One phase of a rectifier, 82 A rms, comes in through this terminal and reaches two diodes at 58 A rms each. From the foot of its outer face on a ceramic plate, with y inward, its tip is 49.8 mm up and takes soldered wire or an M4 screw with a 10 mm palm; a 7 mm square diode with a 0.5 mm metal base must be located on it at y = 9 mm, and it must lie on another at y = 32.5 mm, whose top is 3.3 mm up. A live plate 1 mm thick starts at y = 21 mm (keep 1.5 mm away), earthed bosses of 5.1 mm radius stand at x = ±11, y = 23 mm, and soldered copper stays 3 mm from the ceramic's 6 mm radius notches round them; hard resin, its surface 18.8 mm up, must hold the lug against a 40 N pull, and 150,000 are needed a year.

The lug is one strip of 1 mm copper, stamped and bent in a progressive die and nickel plated, so no joint lies between wire and diodes.

The foot is 12 mm wide: 82 / 12 = 6.8 A/mm². At y = 15.5 mm it narrows to 8 mm, because a 12 mm strap would touch the bosses; 8 mm clears them by 1.9 mm and still carries 58 A at 7.3 A/mm². A 60° step lifts the strap 3.3 mm onto the second diode, passes the live plate's edge at 1.8 mm, and gives with heat.

Four half-sheared pegs, one at the middle of each side, keep the first diode from sliding, with 0.15 mm of play. They let it turn by 15°, where 8.5 × cos 15° = 8.2 mm, its 7 mm and a peg's 1.2 mm; its corners then reach 4.3 mm to each side of its middle, still on the foot, whose edges are 6 mm away. At 0.4 mm high they stay below the top of its metal base.

The blade is 8 mm wide with two 4.3 mm holes and a vee in each edge. Its shoulders, 2 mm a side, lie 3 mm under the resin's surface and press on it with 40 / 4 = 10 MPa.

The part in build123d (millimetres):

```python
"""AC lug. Its foot lies on the ceramic and carries a minus diode; its strap steps up onto a plus diode."""

from math import radians, tan
from build123d import *

HEIGHT = 30
POCKET_L = 60
FLOOR = 3
SEAT_DEPTH = 0.5
LUG_W, LUG_T, LUG_OUT, CORNER_R = 8, 1, 25, 0.8  # a finger can bend a blade: the installer supports the cables
OVER_ROWS = 46
EYE_D, EYE_FROM_TIP, EYE_PITCH = 4.3, 6, 7.4
NOTCH_W, NOTCH_R = 4, 1.5  # a square vee with a round root
AC_SHANK = 12
SHANK_COVER = 3
BEND_R, STEP_ANGLE = 1, 60  # a step in each strap gives with heat
AC_PAD, AC_STEP = 15.5, 18  # from the heel
PEGS, PEG_D, PEG_H, PEG_PLAY = 4, 1.2, 0.4, 0.15  # half-sheared, they nest each chip
BOND_LINE = 0.1  # set by glass beads in the adhesive
BASE_T = 2
INSULATOR_T = 0.63
CHIP = 7
CHIP_T = 0.3
CATHODE_T = 0.5
ANODE_T = 1.5
PLUS_CHIP_Y, MINUS_CHIP_Y = 9.5, -14
RESIN_BELOW_RIM = 6
SEAT_Z = FLOOR - SEAT_DEPTH
BASE_Z = SEAT_Z + BOND_LINE
LAND_Z = BASE_Z + BASE_T + INSULATOR_T
RESIN_Z = HEIGHT - RESIN_BELOW_RIM
TIP_Z = HEIGHT + LUG_OUT
ROW_Y = OVER_ROWS / 2
LUG_H, SHANK_H, MID = TIP_Z - LAND_Z, RESIN_Z - SHANK_COVER - LAND_Z, LUG_T / 2
NOTCH_Z = LUG_H - EYE_FROM_TIP - EYE_PITCH / 2
STEP_H = LUG_T + CATHODE_T + CHIP_T + ANODE_T
STEP_L = STEP_H / tan(radians(STEP_ANGLE))
STRAP_Z, ARCH_Z = MID + STEP_H, MID + 2 * STEP_H
BLADE_X = LUG_W / 2
PAD_X = AC_SHANK / 2
PEG_R = (CHIP + PEG_D) / 2 + PEG_PLAY
AC_TOE = ROW_Y + PLUS_CHIP_Y + CHIP / 2
AC_EDGE = [(PAD_X, 0), (PAD_X, AC_PAD), (BLADE_X, AC_PAD), (BLADE_X, AC_TOE)]
AC_FORM = dict(
    run=[(MID, MID), (AC_STEP, MID), (AC_STEP + STEP_L, STRAP_Z), (AC_TOE, STRAP_Z)],
    left=[(-x, y) for x, y in AC_EDGE], right=AC_EDGE, nests=[(0, ROW_Y + MINUS_CHIP_Y)])


def upright_edge(shank_x, blade_x):
    """The corners (x, z) of a lug's edge, from its shoulder to its tip."""
    return [(shank_x, SHANK_H), (blade_x, SHANK_H), (blade_x, LUG_H)]


def notch(side):
    """The corners (x, z) of the vee in a blade's edge, between its eyes."""
    apex = BLADE_X - NOTCH_W / 2
    return [(side * (apex + abs(rise)), NOTCH_Z + side * rise) for rise in (0, -NOTCH_W, NOTCH_W)]


def lug(run, left, right, nests):
    """The bent strip, cut to its plan; the shank and blade that stand on it; and the pegs, each over its pit."""
    (left_x, _), (right_x, _) = left[0], right[0]
    with BuildPart() as strip:
        with BuildSketch(Plane.YZ):
            with BuildLine():
                FilletPolyline((MID, ARCH_Z), *run, radius=BEND_R + MID)
            trace(line_width=LUG_T)
        extrude(amount=POCKET_L, both=True)
        with BuildSketch() as plan:
            Polygon(*right, *left[::-1], align=None)
            fillet(plan.vertices().sort_by(Axis.Y)[2:], CORNER_R)
        extrude(amount=LUG_H, mode=Mode.INTERSECT)
        with BuildSketch(Plane.XZ) as upright:
            Polygon((left_x, ARCH_Z), (right_x, ARCH_Z), *upright_edge(right_x, BLADE_X),
                    *upright_edge(left_x, -BLADE_X)[::-1], align=None)
            fillet(upright.vertices().sort_by(Axis.Y)[2:], CORNER_R)
            for vee in (notch(-1), notch(1)):
                Polygon(*vee, align=None, mode=Mode.SUBTRACT)
                fillet(upright.vertices().sort_by_distance(vee[0])[0], NOTCH_R)
            with Locations((0, NOTCH_Z)), GridLocations(0, EYE_PITCH, 1, 2):
                Circle(EYE_D / 2, mode=Mode.SUBTRACT)
        extrude(amount=-LUG_T)
        for nest in nests:
            for z, mode in ((LUG_T, Mode.ADD), (0, Mode.SUBTRACT)):
                with Locations((*nest, z + PEG_H / 2)), PolarLocations(PEG_R, PEGS):
                    Cylinder(PEG_D / 2, PEG_H, mode=mode)
    return strip.part


result = lug(**AC_FORM)
```
